Where two modules of a robot arm join, a ring of eight countersunk M4 screws lies in a shallow seat round the joint. This part covers the screws and keeps dust and splashes out.

From the socket's mouth at z = 0, going inward:
- The seat is Ø114 and runs to a shoulder at z = 12. Screw heads lie 0.25 mm below its surface.
- In three of five places a loose plastic sliding ring closes the seat, its inner face at z = 1.3. The part must push it outward, against a housing that turns slowly.
- In the other two places a fixed collar closes the seat at z = 0.
- The casting beside the seat is Ø117 to 119; the part may stand up to 3 mm proud of it.

It has to come off and go back without tools. We need 2,000 a year for a welding shop.

One part can do both jobs if it is elastic: grip the seat and act as a spring along the axis. EPDM ages well in open air. A plain ring cut from extruded tube needs no mould of its own.

The bore is Ø111.5, about 2 % under the seat, so the band grips all round yet stretches on by hand. The outside is Ø118 before stretching. On the seat it grows to about Ø120, or Ø121 where it is also squeezed endways, at most about 2 mm proud of the casting.

The width is 12 mm. Against a fixed collar that just fills the seat. Where the sliding ring stands, only 10.7 mm remain, so the band is squeezed by 1.3 mm and keeps pressing the ring on the turning housing as it wears.

The part in CadQuery (millimetres):

```python
"""Large band. The socket's mouth is at z = 0, but z points outward here: the brief's shoulder at z = 12 is at z = -12."""

import cadquery as cq


class Large:
    """Axes 1 to 3."""
    band_d, band_w, band_bore = 118, 12, 111.5


def ring(outer, inner, z0, z1):
    return cq.Workplane("XY", origin=(0, 0, z0)).circle(outer / 2).circle(inner / 2).extrude(z1 - z0)


j = Large

result = ring(j.band_d, j.band_bore, -j.band_w, 0)
```
